- Job: inside a machine's hydraulic tank, keep warm returning oil from running straight to the pump's suction.
- Datum: top of the tank floor, and the inner face of the rear sill. The tank is 898 long and 628 wide at the floor. From 72 up, the rear wall lies 8 behind the sill's face.
- The part stands across the tank, 612 from the suction end.
- Returns enter through the rear wall, 60 and 100 beyond the part. The suction strainer lies about 510 on its other side, forward of the middle.
- Oil: 210 L, about 365 deep when full. Steady flow 33 L/min.
- Load: only the oil's movement.
- Room: 512 from floor to lid.
- 120 a year.

The returns come in at the rear, so the plate starts at the rear sill and makes the oil cross the tank before it can turn toward the strainer. I make it 464 long, which leaves a gap of 164 at the front. With oil 260 deep, 33 L/min passes that gap at only 13 mm/s.

It is 320 high. With a full tank some 45 mm of oil stands above it, so part of the flow can also cross near the surface. I accept that, as I do the 8 mm slit at the rear wall above the sill.

Nothing but moving oil loads it, so 4 mm of S235 is enough, and it welds to the tank floor. It is a plain rectangle, laser-cut, without bends or holes.

CAD program (FreeCAD, mm):

```python
"""Tank baffle. z = 0 is the top of the tank floor; y = 0 is the middle of the tank's width, so the rear sill's inner face lies at y = 314."""

import FreeCAD as App
import Part
from FreeCAD import Vector

BASE_Y = 362
SILL_W = 48
SILL_IN = BASE_Y - SILL_W


def block(x0, x1, y0, y1, z0, z1):
    return Part.makeBox(x1 - x0, y1 - y0, z1 - z0, Vector(x0, y0, z0))


plate = block(-2, 2, -150, SILL_IN, 0, 320)

result = plate
Part.show(result)
```
